- Side beam that carries one side of a scissor lift's base. The same piece should serve right and left; 3,000 a year.
- Datum: floor at the robot's centre; x outward, y forward, z up.
- Fixed pivot at y -212, z 122: a pin with a 14.04 mm seat.
- Running foot: a roller 22 mm across and 11 wide at z 122, its centre moving from y 90 to 191.
- Stands on two plates with tops at z 74, from y 136 to 244 and the same to the rear. At x 159.6 they have M6 screw holes at y ±152 and ±228, and 6 mm dowel holes at y ±190.
- Must clear a gearbox 62 mm square, centred at y 0, z 65, which moves 5 mm up and down.
- Room across: x 153.4 (bush flange) to 168 (drive carrier).
- Position switch: two M3 screws at y 94.8 and 114.8, z 103.5.
- Loads: 2.5 kN rearward at the pivot; about 0.6 kN upward from the roller.

The roller pushes upward while the lift is driven, so a ledge to roll on isn't enough. The cheek has a closed slot, 22.2 mm wide, with 1.5 mm to spare at the rear and 3.5 at the front.

Everything lies in one plane, so a flat plate does the job. It is laser cut from thicker S355, then faced on both sides to 12 mm, because the arm runs close beside one face on the right and beside the other on the left. Slot, pivot and feet are milled in the same clamping as the second face. At the pivot the chamfers leave 11 mm of the bore, and the pin bears with 2,500 / (14 x 11) = 16 MPa.

The gearbox rises to z 101. An arch 76 mm wide with its crown at z 103 clears it by 2 mm, and 37 mm of depth remain above. The front part rises to z 150, which leaves 17 mm over the slot that takes the upward push.

The feet are tapped M6 and reamed for dowels from below. All holes lie right for either side, so one piece serves both. The pivot pin is pressed in from outside, which is one face on the right and the other on the left. So the bore has a 0.5 mm chamfer on both faces; with a lead-in on one alone, the left pin would go in over a sharp edge.

The part in FreeCAD (millimetres):

```python
"""Cheek, drawn flat: x runs forward and y up, from the brief's datum, and z runs across the robot.

z = 0 is the inner face on the right side, and the outer face on the left.
"""

import math
import FreeCAD as App
import Part
from FreeCAD import Vector

ARM, PIVOT_Y, PIVOT_Z = 410, -212, 122
LOWEST = 295
HIGHEST = 700
PIN_DROP, PLATE_T, MAT_T = 16, 6, 1
ROD_D = 14
ROLLER_D = 22
SLOT_W = 22.2
OVERRUN = (1.5, 3.5)
CHEEK_T, CHEEK_Y, CHEEK_TOP, CHEEK_ARCH = 12, 236, (140, 150), (38, 103)
CASTER_Y = 190
WELL_Z = 66
DECK_T = 8
CHEEK_SCREWS = (-38, 38)
DECK_Z = WELL_Z + DECK_T
SWITCH_Z = 103.5
SWITCH_HOLES = (8, 28)
SWITCH_SEES = 3


def span(height):
    """The scissor's span for a height of the plate."""
    rise = (height - MAT_T - PLATE_T - PIN_DROP - PIVOT_Z) / 2
    angle = math.asin(rise / ARM)
    return ARM * math.cos(angle)


LOW = span(LOWEST)
HIGH = span(HIGHEST)
SLOT_Y = (PIVOT_Y + HIGH - OVERRUN[0], PIVOT_Y + LOW + OVERRUN[1])
SWITCH_Y = PIVOT_Y + HIGH - SWITCH_SEES  # it sees the left foot from the top of the range on
PITCH = {3: 0.5, 4: 0.7, 5: 0.8, 6: 1, 8: 1.25}
UP, DOWN = Vector(0, 0, 1), Vector(0, 0, -1)
INTO_FOOT = Vector(0, 1, 0)


def bore(at, along, d, depth):
    return Part.makeCylinder(d / 2, depth + 0.5, at - along * 0.5, along)


def lead_in(at, along, d):
    sink = d + 1
    return Part.makeCone(sink / 2, d / 4, sink / 2 - d / 4, at, along)


def tapped(at, along, size, thread):
    """A tapped hole: the drill goes two pitches deeper than the thread."""
    return [bore(at, along, round(size - PITCH[size], 2), thread + 2 * PITCH[size]),
            bore(at, along, size, thread)]


def tapped_through(at, along, size, thickness):
    return tapped(at, along, size, thickness + 2 * PITCH[size])


def reamed(at, along, d, depth):
    """An H7 seat with a lead-in."""
    return [bore(at, along, d, depth), lead_in(at, along, d)]


def drill(shape, holes):
    """Cuts these holes in the shape."""
    for hole in holes:
        for tool in hole:
            shape = shape.cut(tool)
    return shape


def rounded_polygon(points):
    """A face through corners (u, v) or (u, v, radius)."""
    corners = [Vector(p[0], p[1], 0) for p in points]
    starts, ends, arcs = [], [], []
    for i, p in enumerate(points):
        corner = corners[i]
        if len(p) < 3:
            starts.append(corner)
            ends.append(corner)
            arcs.append(None)
            continue
        radius = p[2]
        back = (corners[i - 1] - corner).normalize()
        ahead = (corners[(i + 1) % len(corners)] - corner).normalize()
        half = back.getAngle(ahead) / 2
        tangent = radius / math.tan(half)
        start, end = corner + back * tangent, corner + ahead * tangent
        middle = corner + (back + ahead).normalize() * (radius / math.sin(half) - radius)
        starts.append(start)
        ends.append(end)
        arcs.append(Part.Arc(start, middle, end).toShape())
    edges = []
    for i, arc in enumerate(arcs):
        edges.append(Part.LineSegment(ends[i - 1], starts[i]).toShape())
        if arc:
            edges.append(arc)
    return Part.Face(Part.Wire(edges))


def roller_slot(z):
    middle = sum(SLOT_Y) / 2
    reach = (SLOT_Y[1] - SLOT_Y[0] - (SLOT_W - ROLLER_D)) / 2
    r = SLOT_W / 2
    left, right = middle - reach, middle + reach
    return Part.Face(Part.Wire([
        Part.LineSegment(Vector(left, z - r, 0), Vector(right, z - r, 0)).toShape(),
        Part.Arc(Vector(right, z - r, 0), Vector(right + r, z, 0), Vector(right, z + r, 0)).toShape(),
        Part.LineSegment(Vector(right, z + r, 0), Vector(left, z + r, 0)).toShape(),
        Part.Arc(Vector(left, z + r, 0), Vector(left - r, z, 0), Vector(left, z - r, 0)).toShape(),
    ]))


SWITCH_SCREWS = [(SWITCH_Y + along, SWITCH_Z) for along in SWITCH_HOLES]
CHEEK_FACE_HOLES = [reamed(Vector(PIVOT_Y, PIVOT_Z, CHEEK_T), DOWN, ROD_D, CHEEK_T + 2),
                    *(tapped_through(Vector(y, z, CHEEK_T), DOWN, 3, CHEEK_T) for y, z in SWITCH_SCREWS)]
CHEEK_FOOT_HOLES = [*(tapped(Vector(s * CASTER_Y + y, DECK_Z, CHEEK_T / 2), INTO_FOOT, 6, 15) for s in (1, -1) for y in CHEEK_SCREWS),
                    *(reamed(Vector(s * CASTER_Y, DECK_Z, CHEEK_T / 2), INTO_FOOT, 6, 11) for s in (1, -1))]
PIVOT_LEAD_IN = [lead_in(Vector(PIVOT_Y, PIVOT_Z, 0), UP, ROD_D)]  # on the left the pin goes in from this face


def cheek_blank():
    """A side beam that ties the base pivot to the rollers' slot, over the wheel's gearbox."""
    (half, crown), (rear, front), foot = CHEEK_ARCH, CHEEK_TOP, DECK_Z
    plan = rounded_polygon([(-CHEEK_Y, foot), (-half, foot), (-half, crown, 6), (half, crown, 6), (half, foot), (CHEEK_Y, foot),
                            (CHEEK_Y, front, 16), (60, front, 10), (40, rear, 10), (-CHEEK_Y, rear, 16)])
    return plan.extrude(UP * CHEEK_T).cut(roller_slot(PIVOT_Z).extrude(UP * CHEEK_T))


part = drill(cheek_blank(), [*CHEEK_FACE_HOLES, PIVOT_LEAD_IN, *CHEEK_FOOT_HOLES])

result = part.removeSplitter()
Part.show(result)
```
